For larger drains our pipe crawler wears four big wheels, and they need tyres. The steel rim is 15 mm wide, with a 1.5 mm flange at each edge 91 mm across and an 87 mm bed between them. The tyre is bonded to it.

The hull's belly lies 28 mm below the axle and should clear a flat floor by 25 mm or more. Nothing limits the outside until 122 mm, where it would rub on the face of the middle wheel, but the tyre may not be wider than the rim. Each wheel carries 20 N, at times 40 N, and the drive can put 4 N m into one. It has to grip wet, greasy pipe, and it turns by skidding. Expect fats, oils and detergents. Volume is 800 a year.

I make it 110 mm across, which puts the belly at 55 - 28 = 27 mm. A larger tyre would ask for more torque at the same pull.

Grease and oil rule out natural rubber, so it is NBR. Compression moulding suits 800 a year: the mould is simple, and the lugs come with it.

The inside copies the rim, so the rubber drops between the flanges and can't be pushed off sideways in a skid turn. The bond has little to do: 4 N m at the bed is 92 N over about 3,280 mm², or 0.03 MPa.

Thirty-six grooves, 3.6 mm wide and 3 mm deep, run straight across and give grime somewhere to go. They leave lugs of about 6 mm at the tread, twice as wide as they are high, so they don't fold under drive. Under a groove there is still 6.5 mm of rubber over the flanges. The shoulders fall 1.2 mm over the last 3.5 mm, which eases the edge on a curved wall.

The part in CadQuery (millimetres):

```python
"""Large tyre. z runs outward along the axle from the crawler's centre plane; the rim's inner edge lies at z = 56."""

import cadquery as cq

DISC_FACE_Y = 56
LARGE_D, LARGE_W, LARGE_LUGS, LARGE_GROOVE, LARGE_SHOULDER = 110, 15, 36, (3.6, 3), (3.5, 1.2)  # shoulder: along the axis, radial
RIM_D = 91
RIM_SEAT_D = 87
RIM_FLANGE = 1.5


def lathe_section(*corners):
    """The half section of a turned piece, from corners (diameter, z)."""
    return cq.Workplane("XZ").polyline([(d / 2, z) for d, z in corners]).close()


def rim_seat():
    """The rim's flanges and the bed between them, from the inner side out."""
    start, end = DISC_FACE_Y, DISC_FACE_Y + LARGE_W
    return [(RIM_D, start), (RIM_D, start + RIM_FLANGE), (RIM_SEAT_D, start + RIM_FLANGE), (RIM_SEAT_D, end - RIM_FLANGE), (RIM_D, end - RIM_FLANGE), (RIM_D, end)]


start, end, (along, down), (wide, deep) = DISC_FACE_Y, DISC_FACE_Y + LARGE_W, LARGE_SHOULDER, LARGE_GROOVE
tyre = lathe_section(
    *rim_seat(), (LARGE_D - 2 * down, end), (LARGE_D, end - along), (LARGE_D, start + along), (LARGE_D - 2 * down, start)
).revolve(360, (0, 0, 0), (0, 1, 0))
grooves = (
    cq.Workplane("XY", origin=(0, 0, start))
    .polarArray(LARGE_D / 2, 180 / LARGE_LUGS, 360, LARGE_LUGS)
    .rect(2 * deep, wide)
    .extrude(LARGE_W)
    .edges("|Z")
    .fillet(1)
)

result = tyre.cut(grooves)
```
